The tail swings on an upright 35 mm shaft in the pelvis. This part is the upper connection between that shaft and the tail's frame, and the last resort when the drive rod fails.

From the shaft's axis: the tail's front post, a 40 mm square tube, is centred 100 mm behind and ends against the underside of your part. On the other side, 112 mm ahead, two rubber pads 32 mm square face each other, each 70 mm from the centre line. The drive swings the tail 15° each way; it should touch a pad somewhere between 18° and 25°.

Loads: 3.1 kN along the part when a child hangs on the tail, and 610 N m about the shaft when somebody drags the tail sideways with the rod gone. Damp surroundings, 30 pieces yearly.

The sideways pull governs, so I make a broad bar lying flat, with its width in the direction of bending. It is laser-cut from 8 mm mild steel, then welded and painted with the tail frame.

Toward the pads it ends in a nose of 30 mm radius, centred 112 mm from the axis, level with the pads' middle. Contact comes at 112 sin a + 30 = 70, or 21°, which is 6° beyond the drive's swing. The lever is then 105 mm and the force 610/0.105 = 5.8 kN. Next to the shaft the bar is 63 mm wide, and the stress is about 96 MPa.

Toward the post it narrows to 48 mm and ends at 124 mm. That leaves a 4 mm ledge for the weld on both sides of the 40 mm tube and behind it. The shaft's hole is 35.3 mm, in an eye of 32 mm radius.

The model, in FreeCAD:

```python
"""Tail stop plate."""

import math
import FreeCAD as App
import Part
from FreeCAD import Vector

MID = 8


def polar(length, angle):
    return Vector(length * math.cos(math.radians(angle)), length * math.sin(math.radians(angle)), 0)


def slant(a, b):
    """The angle of the line from a to b."""
    return math.degrees(math.atan2(b[1] - a[1], b[0] - a[0]))


FORK_POST = (112, 100)


def wrap(*circles):
    """The face that a taut band shuts in round circles (x, y, radius), listed anticlockwise; it passes inside a negative radius."""
    spans = []
    for (ax, ay, ar), (bx, by, br) in zip(circles, circles[1:] + circles[:1]):
        out = slant((ax, ay), (bx, by)) - math.degrees(math.acos((ar - br) / math.dist((ax, ay), (bx, by))))
        spans.append((out, Vector(ax, ay, 0) + polar(ar, out), Vector(bx, by, 0) + polar(br, out)))
    edges = []
    for (x, y, r), (came, _, start), (out, end, onward) in zip(circles, spans[-1:] + spans, spans):
        turn = (out - came) % 360 if r > 0 else -((came - out) % 360)
        if r:
            edges.append(Part.Arc(start, Vector(x, y, 0) + polar(r, came + turn / 2), end).toShape())
        edges.append(Part.LineSegment(end, onward).toShape())
    return Part.Face(Part.Wire(edges))


def plate(outline, thickness, *holes):
    """A flat piece on z = 0; each of holes is a diameter and its places."""
    flat = outline.extrude(Vector(0, 0, thickness))
    for d, *places in holes:
        for x, y in places:
            flat = flat.cut(Part.makeCylinder(d / 2, thickness, Vector(x, y, 0)))
    return flat


result = plate(wrap((118, -18, 6), (118, 18, 6), (0, 0, 32), (-FORK_POST[0], 0, 30), (0, 0, 32)), MID, (35.3, (0, 0)))
Part.show(result)
```
